On top of a disinfecting robot's mast we need a hollow head that takes the rising mist and hands it to an outlet cap. Please allow for 200 a year.

Below, it is welded to a polypropylene collar 67 mm across, which ends in a pilot 53.8 mm across and 3 high; the collar's bore is 44. Above, the cap needs a flat seat at least 165 across. It is held by three M4 blind nuts in 6 mm holes on a 116 circle, one straight behind and the others 120 degrees on. Stay within 300 across and 150 high above the collar.

About 45 m³/h of air comes up, laden with dilute hydrogen peroxide. Large drops should settle here and run back down the mast. Weight at this height counts against stability.

A hollow body with a narrow neck and a wide belly suits rotomoulding. Polypropylene bears peroxide and welds to the collar. A 3 mm wall keeps it light.

The air leaves the 44 mm bore at about 8 m/s. Spread over a belly 268 across inside, it would slow to around 0.2 m/s, and large drops could settle. By itself it does not spread: a free jet widens by about 1 in 5 to each side, so 125 mm further up it is some 94 across, still at 8 m/s in its middle, and would carry its drops straight through the 96 mm opening. So a 3 mm polypropylene disc 90 across hangs in its way, its top 30 below the seat, on three strips welded to the opening's edge. The jet is about 81 across there, so the disc turns it out into the belly, and large drops strike disc and wall. The air then returns through the gap of 27 between disc and dome, at about 2 m/s. Disc and strips add some 20 g, and a little condensate may stand on the disc's flat top. The cup is 104 across near the foot and flares in a wide curve to 274. Even the flattest part of the flare falls slightly inward, so on a level floor condensate runs to the foot, which is flat round the pipe; on a slope some will wait in the flare.

The widest line is just above the rim's lower edge. The mould parts there, and both halves draw freely.

The domed top ends in a flat seat 128 above the collar. A 96 mm opening is routed in it for the mist, which leaves 7 mm to the holes for the nuts. The disc goes in through it with its strips already on; they are welded to its edge between the nuts and dressed flush, so that the seat stays flat. The foot gets a 54 mm hole that fits over the collar's pilot.

CAD program (FreeCAD, mm):

```python
"""Head."""

import math
import FreeCAD as App
import Part
from FreeCAD import Vector

WALL = 3  # covers
EDGE_R = 6  # formed edges
CUP_D, CUP_H, HEAD_D = 104, 88, 274
DOME_RIM = 20
DOME_H = 40
CAP_D = 165
OUTLETS = 3
RIVET_NUT_D = 6
COLLAR_PILOT = 54
DOME_HOLE = 96
DISC_D, DISC_DROP, STRIP_ANGLE = 90, 30, 15  # the disc's top lies so far below the seat; each strip spans so many degrees
CAP_PCD = 116
CAP_SCREWS = [(CAP_PCD / 2 * math.cos(a), CAP_PCD / 2 * math.sin(a))
              for a in (math.radians(270 + k * 360 / OUTLETS) for k in range(OUTLETS))]
Z = Vector(0, 0, 1)


def outline(points):
    """A closed face through (radius, z) corners; a third number rounds that corner."""
    corners = [Vector(p[0], 0, p[1]) for p in points]
    edges = []
    ends = []
    for i, (point, corner) in enumerate(zip(points, corners)):
        start = end = corner
        if len(point) == 3:
            radius = point[2]
            a = (corner - corners[i - 1]).normalize()
            b = (corners[(i + 1) % len(corners)] - corner).normalize()
            half = a.getAngle(b) / 2
            start = corner - a * (radius * math.tan(half))
            end = corner + b * (radius * math.tan(half))
            middle = corner + (b - a).normalize() * (radius / math.cos(half) - radius)
        if ends:
            edges.append(Part.LineSegment(ends[-1][1], start).toShape())
        if len(point) == 3:
            edges.append(Part.Arc(start, middle, end).toShape())
        ends.append((start, end))
    edges.append(Part.LineSegment(ends[-1][1], ends[0][0]).toShape())
    return Part.Face(Part.Wire(edges))


def turned(profile):
    """A profile of (radius, z) corners revolved about z."""
    return outline(profile).revolve(Vector(0, 0, 0), Z, 360)


def walled(line, wall):
    """The closed profile of a sheet whose outside follows the line; the wall lies to its left."""
    inside = []
    ways = [(Vector(*b[:2]) - Vector(*a[:2])).normalize() for a, b in zip(line, line[1:])]
    for point, a, b in zip(line, ways[:1] + ways, ways + ways[-1:]):
        shift = Vector(-a.y - b.y, a.x + b.x, 0) * (wall / (1 + a.dot(b)))
        radius = [r - math.copysign(wall, a.cross(b).z) for r in point[2:]]
        inside.append((point[0] + shift.x, point[1] + shift.y, *radius))
    return line + inside[::-1]


CUP_LINE = [(0, -CUP_H), (CUP_D / 2 - 11, -CUP_H, EDGE_R), (CUP_D / 2, 11 - CUP_H, EDGE_R), (CUP_D / 2 + 5, -1, 50)]
RIM_R = 4  # the rim's lower edge is rounded
DOME_LINE = [(HEAD_D / 2, 0, RIM_R), (HEAD_D / 2 - 0.4, DOME_RIM, 8), (114, 32, 100), (CAP_D / 2 + 2, DOME_H, 10), (0, DOME_H)]


def head_body(inset=0):
    """Cup and dome; z = 0 at the rim's lower edge."""
    line = CUP_LINE + DOME_LINE
    return turned(walled(line, inset)[len(line):] if inset else line)


part = head_body().cut(head_body(WALL))
part = part.cut(Part.makeCylinder(COLLAR_PILOT / 2, 3 * WALL, Vector(0, 0, -CUP_H - 1.5 * WALL)))

# under the cap; the round seams start at a strip's edge
first = 90 - STRIP_ANGLE / 2
bottom = DOME_H - WALL - 1
opening = Part.makeCylinder(DOME_HOLE / 2, 2 * WALL, Vector(0, 0, bottom)).rotated(Vector(0, 0, 0), Z, first)
part = part.cut(opening)
for x, y in CAP_SCREWS:
    part = part.cut(Part.makeCylinder(RIVET_NUT_D / 2, 2 * WALL, Vector(x, y, bottom)))

# the disc turns the jet out into the belly
low = DOME_H - DISC_DROP - WALL
disc = Part.makeCylinder(DISC_D / 2, WALL, Vector(0, 0, low)).rotated(Vector(0, 0, 0), Z, first)

# strips, welded to the opening's edge between the nuts
strip = outline([(DISC_D / 2, low), (DOME_HOLE / 2, low), (DOME_HOLE / 2, DOME_H), (DISC_D / 2, DOME_H)])
strip = strip.revolve(Vector(0, 0, 0), Z, STRIP_ANGLE)
strips = [strip.rotated(Vector(0, 0, 0), Z, first + k * 360 / OUTLETS) for k in range(OUTLETS)]

result = part.multiFuse(strips + [disc]).removeSplitter()
Part.show(result)
```
